A screw lift raises a robot's head, and this piece joins the lift's nut to an upright slide plate. The screw's axis stands 26 mm in front of the plate. The nut's barrel, 27.9 mm across, must slide down through the piece by 28 mm when the head is obstructed; otherwise the piece hangs from the nut on four shoulder screws with M4 ends 8 mm long, on a 38 mm circle at 45 degrees to the plate. The plate has M6 threads 27 mm to each side of the axis, 7 and 23 mm below the piece's top, for M6 x 55 screws. The pull is 135 N in service and 600 N at the motor's peak. There is room for 38 mm to each side, 51 mm forward and 36 mm down from the top. 300 a year.

Two sets of screws cross at right angles round a sliding barrel, so I want a solid block: 6061-T6, milled from bar, 68 wide, 45 deep and 30 high.

The bore is 28 mm, which guides the 27.9 mm barrel without gripping it. The four M4 threads are 10 mm deep and leave 3 mm of wall to the bore. At 600 N each screw pulls with 150 N, about 17 MPa in its thread section.

The pull acts 26 mm from the plate, so it tries to tip the block with 600 x 0.026 = 16 N m. The lower M6 screws, 23 mm below the upper edge, take about 310 N each. Their holes run through the full 45 mm, so the heads bear on the front face and 10 mm of thread reaches the plate. They pass 9.7 mm clear of the bore.

The front's upright edges are rounded to 2 mm; the back stays square and flat to seat on the plate.

The part in OpenSCAD (millimetres):

```openscad
// Nut block, drawn at its place in the robot with the head down: x forward from the robot's middle, z up from the ground.
//
// The plate's front face is x = 98, the screw's axis x = 124, y = 0, and the block's top z = 467.

$fn = 96;

RAIL_X = 126;
RAIL_H = 28;
SCREW_X = 124;
SLIDE_T = 10;
SLIDE_X = RAIL_X - RAIL_H - SLIDE_T;
NUT_BLOCK_Z = [437, 467];
NUT_BLOCK_HALF = 34;
NUT_BLOCK_L = 45;
NUT_BLOCK_R = 2;
NUT_D = 28;
NUT_PCD = 38;
NUT_BLOCK_HOLES = [for (y = [-27, 27], z = [444, 460]) [y, z]];
M4_PITCH = 0.7;
M6_CLEARANCE = 6.6;
eps = 1;

NUT_BLOCK_X = [SLIDE_X + SLIDE_T, SLIDE_X + SLIDE_T + NUT_BLOCK_L];

// A hole down from the origin.
module bore(d, depth) {
    translate([0, 0, -depth])
        cylinder(d = d, h = depth + eps);
}

// A blind hole is drilled three pitches deeper than its thread.
module tapped(d, pitch, depth) {
    bore(d, depth);
    bore(d - pitch, depth + 3 * pitch);
}

module nut_block() {
    hull() {
        translate([NUT_BLOCK_X[0], -NUT_BLOCK_HALF])
            square([NUT_BLOCK_L - NUT_BLOCK_R, 2 * NUT_BLOCK_HALF]);
        for (side = [-1, 1])
            translate([NUT_BLOCK_X[1] - NUT_BLOCK_R, side * (NUT_BLOCK_HALF - NUT_BLOCK_R)])
                circle(r = NUT_BLOCK_R);
    }
}

difference() {
    translate([0, 0, NUT_BLOCK_Z[0]])
        linear_extrude(NUT_BLOCK_Z[1] - NUT_BLOCK_Z[0])
            nut_block();

    translate([SCREW_X, 0, NUT_BLOCK_Z[1]]) {
        bore(NUT_D, 40);
        for (a = [45:90:315])
            rotate([0, 0, a])
                translate([NUT_PCD / 2, 0, 0])
                    tapped(4, M4_PITCH, 10);
    }

    for (p = NUT_BLOCK_HOLES)
        translate([NUT_BLOCK_X[1], p[0], p[1]])
            rotate([0, 90, 0])
                bore(M6_CLEARANCE, NUT_BLOCK_L + eps);
}
```
